Six legs a year carry a clear platform on which lettuce heads are set down to level their stems. Each stands on a 3 mm foot plate, through which the No. 10-32 stud of a levelling foot comes up from below, and the platform's underside is 247 mm above that plate, with a No. 10-32 screw coming down from it. The level must be adjustable by a few millimetres at each leg, a person may lean on one with 100 N, and water is always about.

Both neighbours bring a No. 10-32 thread, so the leg is a plain rod tapped at each end, and adjustment comes from how far the upper screw is turned in. At 235 mm long it leaves 12 mm below the platform: room for two 3.2 mm nuts that lock the setting, and 5.6 mm to spare.

Aluminium rod, 8 mm across, leaves 1.6 mm of wall round the thread. As a pinned strut it buckles at about 2.5 kN (π² × 69,000 × 201 / 235²), so 100 N is no trouble, and it needs no paint in the wet.

The threads are 18 mm deep in 23 mm holes. The rod is sawn, faced to length and tapped, with 0.5 mm chamfers.

The model, in FreeCAD:

```python
"""Platform leg."""

import FreeCAD as App
import Part
from FreeCAD import Vector

NO10_D, NO10_DRILL = 4.83, 4.05  # 10-32 UNF
LEAD_IN = 0.5  # chamfer of turned ends and seats
ROD_TAP_DEPTH, ROD_DRILL_DEPTH = 18, 23
LEG_D = 8
LEG_L = 235
d = LEG_D
length = LEG_L

rod = Part.makeCylinder(d / 2, length)
rod = rod.makeChamfer(LEAD_IN, [e for e in rod.Edges if isinstance(e.Curve, Part.Circle)])
for end, inward in (
    (Vector(0, 0, 0), Vector(0, 0, 1)),
    (Vector(0, 0, length), Vector(0, 0, -1)),
):
    rod = rod.cut(Part.makeCylinder(NO10_D / 2, ROD_TAP_DEPTH, end, inward))
    rod = rod.cut(Part.makeCylinder(NO10_DRILL / 2, ROD_DRILL_DEPTH, end, inward))

result = rod
Part.show(result)
```
